A robot's screwdriving tool hangs from one base piece on the arm's flange. Origin: the flange's centre, in its face.

- Flange: ISO 9409-1-50-4-M6, threads at 45°, 6 mm dowel at (0, 25). A separate centring plug for its recess has a 20 mm shank, 8 mm long.
- An upright, 10 mm thick, hangs below, with M5 threads in its top edge at (63, −16) and (63, −50). That edge lies 10 mm below the flange.
- The feed cylinder has an M12 × 1.25 nose, 12 mm long, at (90, −22).
- The spindle, 36 mm across, slides past on an axis through (113, −43).
- A conduit fitting, M25 × 1.5 with a 38 mm seat, stands at (−12, −72).
- A camera's lead comes down at (37.5, −83).

The feed pushes with 40 N on the spindle's axis, and the screw reacts with 3 Nm. Keep it light: it counts against the arm's payload. 150 a year.

All neighbours meet two parallel planes, and the upright's edge sets the thickness at 10 mm. So it's a 6061-T6 plate, laser-cut, drilled and tapped, then tumbled and anodised.

The outline follows the neighbours. A sloped edge passes the spindle with 3 mm to spare. A leg carries the conduit fitting and leaves 11.5 mm of metal beside its thread on three sides. The corner between leg and upright is cut out, so the camera's lead drops straight through. Corners are rounded 5 mm.

Reamed holes locate the tool: 20 mm for the plug, 6 mm for the dowel. Four 6.6 mm holes take the M6 screws, and two 5.5 mm holes hold the upright. The cylinder screws into the plate itself, with eight turns of thread and at least 4 mm of metal beside it.

At x = 45 the plate is 87 mm wide. The feed bends it there by 40 N × 68 mm, or 2 MPa.

The part in build123d (millimetres):

```python
"""Driver plate. z = 0 is its lower face; the flange's face, the brief's origin, lies at z = 10."""

import math
from collections import namedtuple
from build123d import *

PITCH = {2: 0.4, 3: 0.5, 4: 0.7, 5: 0.8, 6: 1, 8: 1.25}
CLEARANCE = {2: 2.4, 3: 3.4, 4: 4.5, 5: 5.5, 6: 6.6, 8: 9, 12: 13.5}
SINK_RUN_OUT = 1
FLANGE_BOLT_R = 25
FLANGE_DOWEL = 6
TOOL_PILOT = (20, 8, 5)  # shank, its length, and the height of the head that enters the recess
TOOL_T = 10
FITTING_THREAD = (25, 1.5)
DRIVER_PLATE = [(-36, 36), (36, 36), (100, -10), (100, -26), (72, -58), (12, -58), (12, -96), (-36, -96)]
DRIVER_FITTING = (-12, -72)
CYLINDER_AT = (90, -22)
UPRIGHT_X = 58
UPRIGHT_SCREWS = (-50, -16)
TOOL_DOWEL = (4, 12)
TOOL_SLOT = (TOOL_DOWEL[0] + 1, TOOL_DOWEL[0] + 0.03)  # length and width of a dowel slot; this plate has none
UP, DOWN = (0, 0, 1), (0, 0, -1)


def polar(r, angle, z=0):
    return Vector(r * math.cos(math.radians(angle)), r * math.sin(math.radians(angle)), z)


def around(count, start=0):
    return [start + k * 360 / count for k in range(count)]


def chamfered(points):
    """An outline whose corners (r, z, c) are broken by c."""
    out = []
    for k, (r, z, *c) in enumerate(points):
        for other in (points[k - 1], points[(k + 1) % len(points)]) if c else [None]:
            step = (Vector(*other[:2]) - Vector(r, z)).normalized() * c[0] if c else Vector()
            out.append((r + step.X, z + step.Y))
    return out


def outline(points, plane=Plane.XY, corner=0):
    with BuildSketch(plane) as sketch:
        Polygon(*points, align=None)
        if corner:
            fillet(sketch.vertices(), corner)
    return sketch.sketch


def turn(points, at=Location(), mode=Mode.ADD):
    """Revolves an (r, z) outline about the z axis of at."""
    revolve(at * outline(chamfered(points), Plane.XZ), at.z_axis, mode=mode)


Bore = namedtuple("Bore", "at along d depth tap tap_depth pitch sink ream head", defaults=(0, 0, 0, 0, 0, ()))


def plain(at, along, d, depth, sink=0):
    return Bore(Vector(at), Vector(along), d, depth, sink=sink)


def tapped(at, along, m, depth, pitch=None):
    """The drill goes three pitches deeper than the thread."""
    pitch = pitch or PITCH[m]
    return Bore(Vector(at), Vector(along), round((m - pitch) * 20) / 20, depth + 3 * pitch, m, depth, pitch)


def reamed(at, along, d, depth, spare=1):
    """The drill goes spare deeper than the reamer."""
    return Bore(Vector(at), Vector(along), d - (0.2 if d < 13 else 0.25), depth + spare, ream=d, tap_depth=depth)


def drill(holes):
    cutters = []
    for hole in holes:
        r, mouth = hole.d / 2, (hole.tap or hole.ream or hole.d) / 2
        side = [(hole.sink / 2 + SINK_RUN_OUT, -SINK_RUN_OUT), (r, hole.sink / 2 - r)] if hole.sink else [(mouth, 0)]
        if hole.head:
            side = [(hole.head[0] / 2, 0), (hole.head[0] / 2, hole.head[1]), (r, hole.head[1])]
        if mouth > r:
            side += [(mouth, hole.tap_depth), (r, hole.tap_depth)]
        with BuildPart(mode=Mode.PRIVATE) as cutter:
            turn([(0, side[0][1]), *side, (r, hole.depth), (0, hole.depth + 0.6 * r)], Plane(hole.at, z_dir=hole.along).location)
        cutters.append(cutter.part)
    if cutters:
        add(cutters, mode=Mode.SUBTRACT)


def flange_bolts(z):
    return [polar(FLANGE_BOLT_R, a, z) for a in around(4, 45)]


def flange_plate_holes(fitting):
    m, pitch = FITTING_THREAD
    return [*(plain(at, DOWN, CLEARANCE[6], TOOL_T + 0.5) for at in flange_bolts(TOOL_T)), reamed(polar(FLANGE_BOLT_R, 90, TOOL_T), DOWN, FLANGE_DOWEL, TOOL_T + 1),
            reamed((0, 0, TOOL_T), DOWN, TOOL_PILOT[0], TOOL_T + 1), tapped((*fitting, TOOL_T), DOWN, m, TOOL_T + 3, pitch)]


def driver_plate_holes():
    return [*flange_plate_holes(DRIVER_FITTING), tapped((*CYLINDER_AT, TOOL_T), DOWN, 12, TOOL_T + 3, 1.25),
            *(plain((UPRIGHT_X + TOOL_T / 2, y, TOOL_T), DOWN, CLEARANCE[5], TOOL_T + 0.5) for y in UPRIGHT_SCREWS)]


def driver_plate_sketch():
    return outline(DRIVER_PLATE, corner=5)


sketch = driver_plate_sketch()
thickness = TOOL_T
holes = driver_plate_holes()
slot = None

with BuildPart() as part:
    extrude(sketch, amount=thickness, dir=UP)
    drill(holes)
    if slot:
        with BuildSketch(slot):
            SlotOverall(*TOOL_SLOT)
        extrude(amount=thickness, mode=Mode.SUBTRACT)

result = part.part
```
